- In a robot joint, this carries the slipping brake disc on the motor shaft. Three joints per robot use it, so 600 a year.
- Datum: the outer face of the shaft bearing's inner ring, on which the part stands. That ring is 28.8 mm across; the outer ring round it stands still.
- Shaft seat: 24.04 mm, knurled.
- A fixed plate surrounds it up to 3 mm from the datum, with a 32 mm hole.
- Stack to be carried, in order: lining 0.8, brake disc 2, lining 0.8, pressure washer 1, then 1.6 for disc spring and shim, then a spiral retaining ring 1.2 thick. Linings are 28.2 x 40.
- The pressure washer must turn with the shaft yet slide along it.
- An encoder ring stands on the far end, 13.5 mm from the datum.
- Spring force 305 N; slip torque 3.6 N m at up to 3,000 rpm.

A sleeve with one flange does the whole job, so it is turned from C45 bar in one clamping, and the lining's face runs true to the bore.

The 24 mm bore presses onto the 24.04 mm knurl, which carries the 3.6 N m without a key. Outside it is 28 mm: under the inner ring's 28.8, so it never touches the standing outer ring.

The 40 mm flange backs the first lining fully. It is 1.5 mm thick and starts 3.5 mm from the datum, which leaves 0.5 mm to the fixed plate. The groove for the retaining ring starts 11.1 mm up and is 0.6 deep.

Two milled flats, 26.8 across, drive the pressure washer and let it slide as the linings wear. They are also 0.6 deep, so 1.4 mm of wall remains at both flats and groove. The length of 13.5 mm places the encoder ring. Blackening protects it without adding thickness, but mostly through the oil that seals it. Oil on the flange would cut the linings' grip, and the brake would slip well below 3.6 N m. So the hub must be washed free of oil before it is pressed on. Dry, the finish keeps off only light rust, which will do inside the closed joint.

The part in CadQuery (millimetres):

```python
"""Main brake hub."""

import cadquery as cq

plate_z = 127
shaft_r = 12.5
ring_split = 14.4
clutch_r = 20
BEARING_W = 7
PLATE_T = 10
CLIP_T = 1.2
CLIP_BITE = 0.6
CLIP_PLAY = 0.03
STAR_LIFT = 0.5
STAR_T = 2
CLUTCH_FLANGE_T = 1.5
LINING_T = 0.8
WASHER_T = 1
CLUTCH_FLAT = 0.6
CLUTCH_ROOM = 1.6  # for disc spring and shim
ENCODER_T = 3
ENCODER_GAP = 1.5
READER_PILLAR = 15

back, clutch_z = plate_z + PLATE_T, plate_z + BEARING_W
seat_r, sleeve_r = shaft_r - 0.5, ring_split - 0.4
lining_z = back + STAR_LIFT + CLUTCH_FLANGE_T
star_z = lining_z + LINING_T
washer_z = star_z + STAR_T + LINING_T
clip_z = washer_z + WASHER_T + CLUTCH_ROOM
reader_z = back + READER_PILLAR
motor_ring_z = reader_z - ENCODER_GAP - ENCODER_T
hub_len, flat_len = motor_ring_z - clutch_z, motor_ring_z - star_z - STAR_T


def hub_groove():
    return clip_z - clutch_z - 2 * CLIP_PLAY, clip_z - clutch_z + CLIP_T + CLIP_PLAY


def brake_hub_section():
    """It stands on the rear bearing's inner ring, and the motor encoder's ring stands on it."""
    r, face, (z0, z1) = sleeve_r, lining_z - clutch_z, hub_groove()
    chamfer = 0.3
    return cq.Workplane("XZ").polyline([
        (seat_r + chamfer, 0), (r, 0),
        (r, face - CLUTCH_FLANGE_T), (clutch_r, face - CLUTCH_FLANGE_T), (clutch_r, face), (r, face),
        (r, z0), (r - CLIP_BITE, z0), (r - CLIP_BITE, z1), (r, z1),
        (r, hub_len - chamfer), (r - chamfer, hub_len),
        (seat_r, hub_len), (seat_r, chamfer),
    ]).close()


flat_x = sleeve_r - CLUTCH_FLAT + 1
flats = (
    cq.Workplane("XY", origin=(0, 0, hub_len - flat_len))
    .pushPoints([(flat_x, 0), (-flat_x, 0)])
    .box(2, sleeve_r, flat_len, centered=(True, True, False))
)

result = brake_hub_section().revolve(360, (0, 0), (0, 1)).cut(flats)
```
